Design the renewable seat of a steam trap's main valve. 1,000 are needed a year.

Measure from the upper end of the holder it screws into.

- Holder: M27 × 1.5 through hole, 32 mm long. The upper end has a 45° bevel from 29 to 28 mm across, then a 28 mm recess to a depth of 2 mm.
- Valve: 45° cone, 14 to 19.9 mm across, rising from below. The seat's mouth must lie at 32 mm.
- With the seat in place, the holder is screwed up into an M42 × 1.5 hole, whose thread is 40.4 mm wide at the crests. The seat's upper end must pass through it.
- Passage: at least 154 mm².
- Opening force: at 10 bar, no more than 300 N to pull the valve off.
- No steam may leak past the thread. Tightening torque 100 N·m.
- A million closings a year, in flashing water at 185 °C.

Flow asks for 14 mm of bore, and the opening force limits it upwards. A 16 mm bore gives 201 mm². Its 0.5 mm bevel is 17 mm across at the mouth, so 10 bar holds the valve with 227 N.

The seat is turned from 35 mm hexagon bar in 420 stainless. Its nose is induction hardened and the cone ground, since it takes the blows and the flashing water. The thread ends 6 mm before the tip and leaves a plain nose to harden.

A 45° cone under the head seals against the holder's bevel without a gasket. At 100 N·m the thread pulls with roughly 18 kN on 45 mm², about 400 MPa, enough to bed it in. The head then stands 1 mm above the holder, so the seat is 33 mm long below it.

The hexagon's corners would be 40.4 mm across and catch in the M42 thread; they are turned down to 38.5 mm.

The part in CadQuery (millimetres):

```python
"""Valve seat, upright. z = 0 is the underside of its head, 1 mm above the upper end of the holder, which is called the bonnet here."""

import math
import cadquery as cq

M27 = (27, 1.5)
RELIEF = 3  # length of a thread relief
BONNET_H = 60
BONNET_NECK = 25
CYLINDER_H = 53
SEAT_AF, SEAT_D, SEAT_HEAD, SEAT_BORE, SEAT_CONE, SEAT_NOSE = 35, 38.5, 10, 16, 0.5, 6
SEAL_CONE, SEAL_D, SEAL_W = 2, 28, 0.5  # at 100 N m the 45 degree cone under the seat's head beds into a narrow bevel in the bonnet, and seals
SEAT_PROUD = SEAL_CONE - SEAL_W - (SEAL_D - M27[0]) / 2
SEAT_L = BONNET_H + BONNET_NECK + SEAT_PROUD - CYLINDER_H


def turned(*points):
    """A half section (r, z), revolved about z."""
    return cq.Workplane("XZ").polyline(points).close().revolve(360, (0, 0, 0), (0, 1, 0))


def hex_chamfer(af, corners):
    """Inner radius, outer radius and depth of the 20 degree chamfer on a hexagon's end."""
    inner, outer = af / 2 - 0.5, corners / 2
    return inner, outer, (outer - inner) * math.tan(math.radians(20))


def thread_root(thread):
    """Diameter of a male thread's relief."""
    return thread[0] - 1.6 * thread[1]


def hexagon(af, height, corners):
    """A hexagon on z = 0, chamfered at both ends; its corners are turned down to a diameter."""
    inner, outer, drop = hex_chamfer(af, corners)
    return (
        cq.Workplane("XY")
        .polygon(6, af / math.cos(math.radians(30)))
        .extrude(height)
        .intersect(turned((0, 0), (inner, 0), (outer, drop), (outer, height - drop), (inner, height), (0, height)))
    )


r, root = M27[0] / 2, thread_root(M27) / 2
tip = SEAT_NOSE - SEAT_L  # z of the thread's chamfered tip

shank = turned(
    (0, 0),
    (r + SEAL_CONE, 0),
    (r, -SEAL_CONE),
    (root, -SEAL_CONE),
    (root, -SEAL_CONE - RELIEF),
    (r, -SEAL_CONE - RELIEF),
    (r, tip + r - root),
    (root, tip),
    (root, -SEAT_L),
    (0, -SEAT_L),
)

result = (
    hexagon(SEAT_AF, SEAT_HEAD, SEAT_D)
    .union(shank)
    .faces(">Z")
    .workplane()
    .hole(SEAT_BORE)
    .faces("<Z")
    .edges(cq.selectors.RadiusNthSelector(0))
    .chamfer(SEAT_CONE)
)
```
